Two of these plates form the fork by which a vineyard tool is held to the upper link of a category 1 three-point lift. The 19 mm link pin is the datum: the link's end needs 45 mm between the plates, and the tool's headstock, a flat upright steel face 80 mm wide, stands 132 mm behind the pin and reaches from 130 mm below it to 55 mm above. When the tool hangs on the link over a crest, a jolt pulls or pushes with 8 kN, shared by both plates, at up to 40° from level. They see mud, stones and careless coupling; 120 a year are required.

Each plate takes 4 kN. At 40° its upright part is 2.6 kN, and 132 mm of reach turns that into about 340 Nm at the headstock. I give the plate a foot 165 mm high there, which keeps bending to about 10 MPa, including the level part of the load, which acts 37 mm above the foot's middle. It stops 10 mm short of the headstock's ends to leave room for the weld.

From the foot it tapers to a nose round the pin, mostly from below, since the headstock reaches further down than up. The nose corners have a 22 mm radius.

The hole is 19.3 mm, and 18 mm of metal remains in front of it. In 10 mm plate the pin presses with 4000 / (10 × 19.3) = 21 MPa. That is far below what S355 bears, and the reserve is for wear in the hole and knocks when coupling.

It is a plain laser-cut profile, the same for left and right, welded on and powder-coated.

The model, in FreeCAD:

```python
"""Top hitch plate.

The link pin's axis is at y = 1880, z = 805, not on the origin; the headstock lies toward +y, z is up, and x = 0 is the middle of the plate's thickness.
"""

import FreeCAD as App
import Part
from FreeCAD import Vector

HITCH_TOP = (1880, 805)
FORK_T = 10
TOP_PIN = 19
TOOL_TUBE = 60
TOOL_Y = 2050
HEADSTOCK_T = 8

front = TOOL_Y - TOOL_TUBE / 2 - HEADSTOCK_T
back = HITCH_TOP[0] - 28
x0 = -FORK_T / 2

points = [
    Vector(x0, back, HITCH_TOP[1] - 24),
    Vector(x0, front, HITCH_TOP[1] - 120),
    Vector(x0, front, HITCH_TOP[1] + 45),
    Vector(x0, back, HITCH_TOP[1] + 28),
]
outline = Part.Face(Part.makePolygon(points + points[:1]))
plate = outline.extrude(Vector(FORK_T, 0, 0))

# Round the two corners at the pin end
corners = [e for e in plate.Edges
           if abs(e.CenterOfMass.x) < 1e-6 and abs(e.CenterOfMass.y - back) < 1e-6]
plate = plate.makeFillet(22, corners)

hole = Part.makeCylinder((TOP_PIN + 0.3) / 2, FORK_T + 2,
                         Vector(x0 - 1, *HITCH_TOP), Vector(1, 0, 0))
plate = plate.cut(hole)

result = plate
Part.show(result)
```
